This fixed plate carries a microplate shaker's drive and roofs its control board. 1,000 a year. Datum: motor axis, underside; mm.

Below:
- NEMA 17 motor: pilot 22, M3 on a 31 square.
- M4 posts at (±52.5, ±33).
- Gearmotor at (30.5, −16.9), M1.6 screws 4.5 either side in y.
- Power switch, 8 across, along x at y 22, z 0.5, from the −x end in to x −68.5.
- Three 13 x 5 bearings, tops at 5, at (±44, −26) and (0, 29.5). The platform aligns them in wet compound and pulls them up with 25 N.

Above:
- Cam, underside at 6.05, on an M4 stud at (38, 0).
- Two slides, 15 x 2.8, along x under the cam. Washers on M2.5 screws at (54, ±9.7) keep the short one down.
- Pinion neck, 4.45 across, 76 N sideways.
- Solenoid: M2 at radii 31 and 41, 145°.
- Sensor board: M2 at (−49.5, −13), (−25.5, −13).
- Rotor from 7 up, radius 22.
- Latch fingers, down to 2.5, at x ±57 to ±62.5.

Housing opening: 78 wide from x −73 to 58, 68 beyond. Drips fall near x −65.

Everything that must keep its distance sits on one plate, milled from 6061-T6 aluminium with the three bearing seats bored in one set-up.

- At 6 mm thick it holds the 5 mm bearings under a 1 mm lip, which takes the platform's upward pull.
- The seats are 13.2 mm wide. This 0.2 mm lets each bearing find its own place before the compound sets.
- The slides run in channels 15.4 mm wide and 3 mm deep, so they lie below the cam. A 6.8 mm bridge between the channels keeps the full thickness for the cam's stud.
- The pinion's neck runs in a 4.5 mm bore, so its side load stays off the gearmotor.
- The motor screws are countersunk flush with the top.
- Toward the sockets the plate narrows to 67 mm, to pass the 68 mm opening. A well there, 4.8 mm deep, catches drips and clears the near finger. It holds only 1.8 mm of liquid, about 1.4 ml, before this runs over into the slide's channel and on to the motor. The far finger has a notch. Beside the well, a bay 5 mm deep in the underside clears the power switch.
- Further openings pass the wiring.

The part in CadQuery (millimetres):

```python
"""Chassis."""

from math import cos, radians, sin
import cadquery as cq

BUTTON_Y = 22
CHASSIS_L = 114
CHASSIS_W = 77
CHASSIS_T = 6
POSTS = [(i * 52.5, j * 33) for i in (-1, 1) for j in (-1, 1)]
APRON_X, APRON_W, WELL, WELL_FLOOR = -74, 67, (-72.8, -55.8, -32.3, 14.8), 1.2  # roofs the control board, and catches drips
SWITCH_BAY, BAY_H, FINGER_NOTCH = (-80, -60, BUTTON_Y - 6, BUTTON_Y + 6), 5, (55.5, 63, -5, 5)
PILOT_D = 22
MOTOR_SCREWS = [(i * 15.5, j * 15.5) for i in (-1, 1) for j in (-1, 1)]
IDLERS = [(-44, -26), (44, -26), (0, 29.5)]
IDLER_BEARING = (6, 8.2, 13)
BEARING_H = 5
SEAT_FLOAT = 0.2  # the chassis's bearings go in last, and find their place in wet compound while the crank is turned by hand
HOME_ANGLE = 145
SOLENOID_SCREWS_R = (31, 41)
LEAD_HOLE, LEAD_HOLE_D, LOOP_AT, LOOP_WINDOW = (-47, 14.5), 10, (41.5, 26), (16, 13)
TIE_SLOT = (7, 3.4)
CHASSIS_TIE_SLOTS = [(25, 22.3), (25, 29.7)]
CAM_X = 38
MODULE = 0.5
CAM_TEETH = 60
PINION_TEETH = 14
PINION_ANGLE = -114
GEARMOTOR_SCREW_Y = 4.5
PINION_SEAT_D = 4.5
PINION_NECK_L = 4.2
CHANNEL_W = 15.4
CHANNEL_H = 3
BRIDGE = 6.8
KEEPERS = [(54, i * 9.7) for i in (-1, 1)]  # washers that keep the short slide in its channel
SENSOR_SCREWS, SENSOR_PLUG, PLUG_WINDOW = [(-49.5, -13), (-25.5, -13)], (-37.5, -13.5), (15, 7.5)
SIDES = (-1, 1)


def polar(r, angle):
    return r * cos(radians(angle)), r * sin(radians(angle))


PINION_X, PINION_Y = (c + v for c, v in zip((CAM_X, 0), polar(MODULE * (CAM_TEETH + PINION_TEETH) / 2, PINION_ANGLE)))
GEARMOTOR_SCREWS = [(PINION_X, PINION_Y + i * GEARMOTOR_SCREW_Y) for i in SIDES]
SOLENOID_SCREWS = [polar(r, HOME_ANGLE) for r in SOLENOID_SCREWS_R]


def holes(points, d, z0, z1):
    return cq.Workplane("XY", origin=(0, 0, z0)).pushPoints(points).circle(d / 2).extrude(z1 - z0)


def countersinks(points, d, z, way=1):
    """Seats for ISO 10642 heads of thread d, in a face at z that looks up (1) or down (-1)."""
    seat = cq.Solid.makeCone(1.12 * d, d / 2, 0.62 * d, dir=cq.Vector(0, 0, -way))
    return cq.Workplane("XY", origin=(0, 0, z)).pushPoints(points).eachpoint(lambda loc: seat.moved(loc))


def pad(length, width, z0, z1, r, at=(0, 0)):
    return (
        cq.Workplane("XY", origin=(at[0], at[1], z0))
        .rect(length, width)
        .extrude(z1 - z0)
        .edges("|Z")
        .fillet(r)
    )


def block(x0, x1, y0, y1, z0, z1, r):
    """A pad or pocket drawn at z0 and extruded to z1."""
    return pad(abs(x1 - x0), abs(y1 - y0), z0, z1, r, at=((x0 + x1) / 2, (y0 + y1) / 2))


outside = IDLER_BEARING[2]
chassis = (
    pad(CHASSIS_L, CHASSIS_W, 0, CHASSIS_T, 3)
    .union(pad(-APRON_X, APRON_W, 0, CHASSIS_T, 3, at=(APRON_X / 2, 0)))
    .edges("|Z")
    .edges(
        cq.selectors.BoxSelector(
            (-CHASSIS_L / 2 - 0.5, -APRON_W / 2 - 0.5, -1),
            (-CHASSIS_L / 2 + 0.5, APRON_W / 2 + 0.5, CHASSIS_T + 1),
        )
    )
    .fillet(1.9)
)

for start, end in ((-BRIDGE / 2, WELL[1] - 5), (BRIDGE / 2, CHASSIS_L)):
    chassis = chassis.cut(
        block(CAM_X + start, end, -CHANNEL_W / 2, CHANNEL_W / 2, CHASSIS_T - CHANNEL_H, CHASSIS_T, 2.5)
    )

chassis = (
    chassis
    .cut(block(*WELL, WELL_FLOOR, CHASSIS_T, 2.5))
    .cut(block(*SWITCH_BAY, 0, BAY_H, 5))
    .cut(block(*FINGER_NOTCH, 0, CHASSIS_T, 2.5))
    .cut(holes([(0, 0)], PILOT_D + 0.05, 0, CHASSIS_T))
    .cut(holes(MOTOR_SCREWS, 3.4, 0, CHASSIS_T))
    .cut(countersinks(MOTOR_SCREWS, 3, CHASSIS_T))
    .cut(holes(IDLERS, outside + SEAT_FLOAT, 0, BEARING_H))
    .cut(holes(IDLERS, outside - 2.4, 0, CHASSIS_T))
    .cut(holes([*POSTS, (CAM_X, 0)], 4, 0, CHASSIS_T))
    .cut(holes(KEEPERS, 2.5, 0, CHASSIS_T))
    .cut(holes([(PINION_X, PINION_Y)], 4.03, 0, CHASSIS_T))
    .cut(holes([(PINION_X, PINION_Y)], PINION_SEAT_D, CHASSIS_T - PINION_NECK_L, CHASSIS_T))
    .cut(holes([(PINION_X, PINION_Y)], PINION_SEAT_D - 0.2, CHASSIS_T - PINION_NECK_L - 0.6, CHASSIS_T))
    .cut(holes(GEARMOTOR_SCREWS, 1.8, 0, CHASSIS_T))
    .cut(holes(GEARMOTOR_SCREWS, 3.4, CHASSIS_T - CHANNEL_H, CHASSIS_T))
    .cut(holes(SOLENOID_SCREWS, 2.4, 0, CHASSIS_T))
    .cut(countersinks(SOLENOID_SCREWS, 2, 0, -1))
    .cut(holes(SENSOR_SCREWS, 2, 0, CHASSIS_T))
    .cut(holes([LEAD_HOLE], LEAD_HOLE_D, 0, CHASSIS_T))
    .cut(pad(*PLUG_WINDOW, 0, CHASSIS_T, 2.5, at=SENSOR_PLUG))
    .cut(pad(*LOOP_WINDOW, 0, CHASSIS_T, 4, at=LOOP_AT))
)
for at in CHASSIS_TIE_SLOTS:
    chassis = chassis.cut(pad(*TIE_SLOT, 0, CHASSIS_T, 1.65, at=at))

result = chassis
```
